- Closes the back of a tower full of drives, a transformer and power supplies, which need cooling air. Staff take it off for service.
- Datum: inner edge of the tower at ground level; x outward, z up.
- It lands on a wall edge at x 0 to 10 and a post at x 238 to 273. The tower's lid begins at z 1680, its floor at z 25.
- Below z 160 the wall runs on rearward past the panel. A transport wheel's arm is bolted to it there, at x 10 to 25, and starts 13 mm behind the panel. The wheel starts 120 mm behind the panel and reaches x 76 with its axle.
- A display hangs 75 mm behind the panel's top, from about z 1550 up and out to x 205.
- Mains inlet at (94, 150): body 34 x 50, M4 screws 31 above and below.
- Screen cables leave at (124, 1480) through a grommet for a 28 mm hole.
- A clip with an M4 stud at (110, 660) holds a hand crank.
- A stop pendant with a magnet parks at (200, 1330).
- Fingers must not reach live parts. The panel gets an earth tab.
- 20 a year.

The pendant's magnet settles the material: the panel has to be steel. Sheet S235, 2 mm thick, also takes a welded earth tab. One laser program cuts the outline and every opening, then the edges are broken on both sides and the sheet is coated.

It measures 275 x 1654 mm, with 1 mm left under the lid. A step 11 mm wide, up to z 161, clears the wall that runs on rearward.

Eight slots near the foot and eight near the top let warm air rise through the tower. Each is 5 mm wide, too narrow for a finger, and 140 long, which gives about 5500 mm² in each group.

Eight 4.5 mm holes, 440 mm apart up each side, take M4 screws into wall and post, so one person can undo the panel with one key, once the mains plug is out. The wheel's arm blocks a straight pull: draw the panel back 10 mm, then slide it 30 mm outward to pass the arm. Display and wheel stand further back, so draw it only 60 mm more, which brings the inlet's 50 mm deep body out of the tower; from there it leaves sideways. It still hangs on the leads of inlet and earth tab and on the cables through the closed grommet. Pull off those leads and free the cables' inner ends before the panel is carried away. The inlet, the cable way and the crank clip have their own openings.

The model, in build123d:

```python
"""Rear panel right."""

import math
from build123d import *

Y = Vector(0, 1, 0)
Z = Vector(0, 0, 1)
CUT = Mode.SUBTRACT


def grid(us, vs):
    return [(u, v) for u in us for v in vs]


def both(offset, middle=0):
    return (middle - offset, middle + offset)


CLEAR = {3: 3.4, 4: 4.5, 5: 5.5, 6: 6.6, 8: 9, 10: 11, 12: 13.5}  # ISO 273 medium
HOOD_TOP = 160
TOWER_W = 275
TOWER_Z = (25, 1680)
WALL_T = 10
PANEL_T = 2
POST_W = 35
POST_X = TOWER_W - PANEL_T - POST_W
PANEL_Z = (300, 740, 1180, 1620)
PANEL_SCREWS = grid((WALL_T / 2, POST_X + 6), PANEL_Z)
CRANK_CLIP_AT = (110, 660)
INLET_AT, INLET_CUT, INLET_SCREWS = (94, 150), (34, 50), grid([0], both(31))  # IEC 60320 C20
WAY_D = 28
SCREEN_WAY = (124, 1480)


def on_y(y, points):
    return [(u, y, v) for u, v in points]


def moved(points, by):
    return [(u + by[0], v + by[1]) for u, v in points]


def facing(point, way, x_way=None):
    """A place whose z points along way."""
    return Location(Plane(origin=point, x_dir=x_way or (Z if abs(way.Z) < 0.01 else way.cross(Y)), z_dir=way))


def span(us, vs, radius=0, mode=Mode.ADD):
    """A rectangle between two pairs of limits."""
    with Locations((sum(us) / 2, sum(vs) / 2)):
        if radius:
            RectangleRounded(abs(us[1] - us[0]), abs(vs[1] - vs[0]), radius, mode=mode)
        else:
            Rectangle(abs(us[1] - us[0]), abs(vs[1] - vs[0]), mode=mode)


def discs(points, d, mode=Mode.ADD):
    with Locations(*points):
        Circle(d / 2, mode=mode)


def slot(a, b, width, mode=Mode.ADD):
    with Locations(((a[0] + b[0]) / 2, (a[1] + b[1]) / 2)):
        SlotCenterToCenter(math.dist(a, b), width, rotation=math.degrees(math.atan2(b[1] - a[1], b[0] - a[0])), mode=mode)


def boss(points, way, d, length, mode=Mode.ADD):
    with Locations(*[facing(point, way) for point in points]):
        Cylinder(d / 2, length, align=(Align.CENTER, Align.CENTER, Align.MIN), mode=mode)


def drill(points, face, d, depth):
    """Holes into the face that looks along face; a thread is drawn at its major diameter."""
    boss(points, -face, d, depth, CUT)


def make_rear_panel_left():
    with BuildPart() as panel:
        with BuildSketch(Plane.XZ):
            span((0, TOWER_W), (TOWER_Z[0], TOWER_Z[1] - 1))
            span((0, WALL_T + 1), (0, HOOD_TOP + 1), mode=CUT)
            discs(PANEL_SCREWS, CLEAR[4], CUT)
            discs([SCREEN_WAY], WAY_D, CUT)
            for z in [*range(220, 340, 15), *range(1540, 1660, 15)]:  # vents
                slot((70, z), (205, z), 5, CUT)
        extrude(amount=PANEL_T)
    return panel.part


with BuildPart() as panel:
    add(make_rear_panel_left())
    with BuildSketch(Plane.XZ):
        span(both(INLET_CUT[0] / 2, INLET_AT[0]), both(INLET_CUT[1] / 2, INLET_AT[1]))
    extrude(amount=PANEL_T, mode=CUT)
    drill(on_y(0, moved(INLET_SCREWS, INLET_AT) + [CRANK_CLIP_AT]), Y, CLEAR[4], PANEL_T)

result = panel.part
```
